- Guides a rubber track round the front of a crawler and takes its tension. 120 a year.
- Track: its inner path wraps the wheel at radius 215. Two rows of guide horns stand 26 mm inward from that path. The gap between the rows is 38 at the path and 43 at the horns' tips.
- Shaft: fixed, 45 diameter. Two bushes are pressed in, 53 outside and 35 long, with 58 mm heads facing outward.
- Face seals: one each side, in a seat of 78 diameter and 12 deep with a 10 degree cone.
- The blocks that hold the shaft stand 120 apart. From 75 behind the axis, other parts come within 50 of the middle plane.
- It needs at least 65 ml of oil, filled from outside.
- Load: 106 kN radially, rarely; 67 kN at full pull in reverse. Mud and grit.

A narrow rim, a thin web and a wide hub suit a casting, and 120 a year pays for a pattern but hardly for forging dies. The wheel is sand-cast in 42CrMo4, quenched and tempered. Grit wears the rim, so that is induction-hardened.

The rim runs between the horns. It is 28 mm wide at the path and 34 at its root, which leaves 5 mm a side. Its slight taper from the middle also gives the draft. Below it, shoulders 80 mm wide stay 8 mm under the horns' tips and 10 mm from the parts beside them.

The hub is 118 mm wide, 1 mm short of each block. Only its faces, bore, seal seats and oil hole are machined, and the bush seats are ground.

Between the bushes the bore opens to 82 mm over 20 mm of length. Less the shaft, that holds 74 ml. A tapped hole at 45 degrees through the hub reaches it for filling.

CAD program (build123d, mm):

```python
"""Idler wheel."""

import math
from build123d import *

IDLER_R, IDLER_HALF = 215, 59
IDLER_SIDE = [(50, IDLER_HALF), (52, 49), (91, 10), (149, 9), (157, 40), (179, 40), (181, 17), (IDLER_R - 0.4, 14)]  # radius, half width; the horns pass 8 over its shoulders
IDLER_ROUNDS = 10, 20, 12, 4, 3, 4
IDLER_PLUG_AT = (64, 37)
IDLER = dict(d=45, half=IDLER_HALF, end=125, seat=53, bush=35, head=58, seal=78, deep=12, chamber=82, ring=3, ring_bore=40, groove=4, ring_at=79, pin=12, pin_at=100, flats="Y")
LEAD_IN = 1
CHAMBER_LAND = 2  # length of bore between each bush's inner end and the oil chamber
SEAT_ANGLE, SEAT_LIP, LIP_L, RECESS_W = 10, 0.4, 1.5, 1.1  # housing of a metal face seal with toric rings: a cone behind a retaining lip
PLUG_D, PLUG_L = 10, 8  # DIN 906 M10x1
DOWN = (Align.CENTER, Align.CENTER, Align.MAX)


def half_section(points, rounds=()):
    """A sketch to revolve about z, from (radius, height) corners; rounds: (corner, radius)."""
    with BuildSketch(Plane.XZ) as section:
        Polygon(*points, align=None)
        for corner, radius in rounds:
            fillet(section.vertices().sort_by_distance((*corner, 0))[0], radius)
    return section.sketch


def both_ends(points):
    """The corners of one end of a symmetric piece, followed by those of the other."""
    return [*points, *((r, -z) for r, z in reversed(points))]


def seat_radius(seal, depth):
    """Of the cone that a face seal's toric ring rolls on."""
    return seal / 2 - (depth - LIP_L - RECESS_W) * math.tan(math.radians(SEAT_ANGLE))


def seal_seat(seal, deep):
    """(Radius, depth) from the mouth: lead-in, retaining lip, recess, cone."""
    lip = seal / 2 - SEAT_LIP
    return [(lip + LEAD_IN, 0), (lip, LEAD_IN), (lip, LIP_L), (seal / 2, LIP_L), (seal / 2, LIP_L + RECESS_W), (seat_radius(seal, deep), deep)]


def chamber_half(axle):
    return axle["half"] - axle["deep"] - axle["bush"] - CHAMBER_LAND


def wheel_bore(axle):
    """One end of a wheel's bore, from inside outward: the oil chamber, the bush's seat, then the face seal's."""
    seat, floor = axle["seat"] / 2, axle["half"] - axle["deep"]
    return [(axle["chamber"] / 2, chamber_half(axle)), (seat, chamber_half(axle)), (seat, floor - LEAD_IN / 2), (seat + LEAD_IN / 2, floor),
            *((r, axle["half"] - depth) for r, depth in reversed(seal_seat(axle["seal"], axle["deep"])))]


IDLER_PLUG = Pos(IDLER_PLUG_AT[0], 0, IDLER_PLUG_AT[1]) * Rot(0, 45, 0)
IDLER_OIL_HOLE, IDLER_OIL_TAP = 50, PLUG_L + 5


def idler_section(hub):
    """The cast wheel round that hub; its rim is drafted from the middle."""
    side = [*hub, *IDLER_SIDE[1:]]
    rounds = [((r, way * z), radius) for (r, z), radius in zip(IDLER_SIDE[1:-1], IDLER_ROUNDS) for way in (1, -1)]
    return half_section([*side, (IDLER_R, 0), *both_ends(side)[len(side):]], rounds)


with BuildPart() as wheel:
    revolve(idler_section([*wheel_bore(IDLER), IDLER_SIDE[0]]), Axis.Z)
    with Locations(IDLER_PLUG):  # oil hole, tapped at its mouth
        Cylinder(PLUG_D / 2, IDLER_OIL_TAP, align=DOWN, mode=Mode.SUBTRACT)
        Cylinder(PLUG_D / 2 - 0.5, IDLER_OIL_HOLE, align=DOWN, mode=Mode.SUBTRACT)

result = wheel.part
```
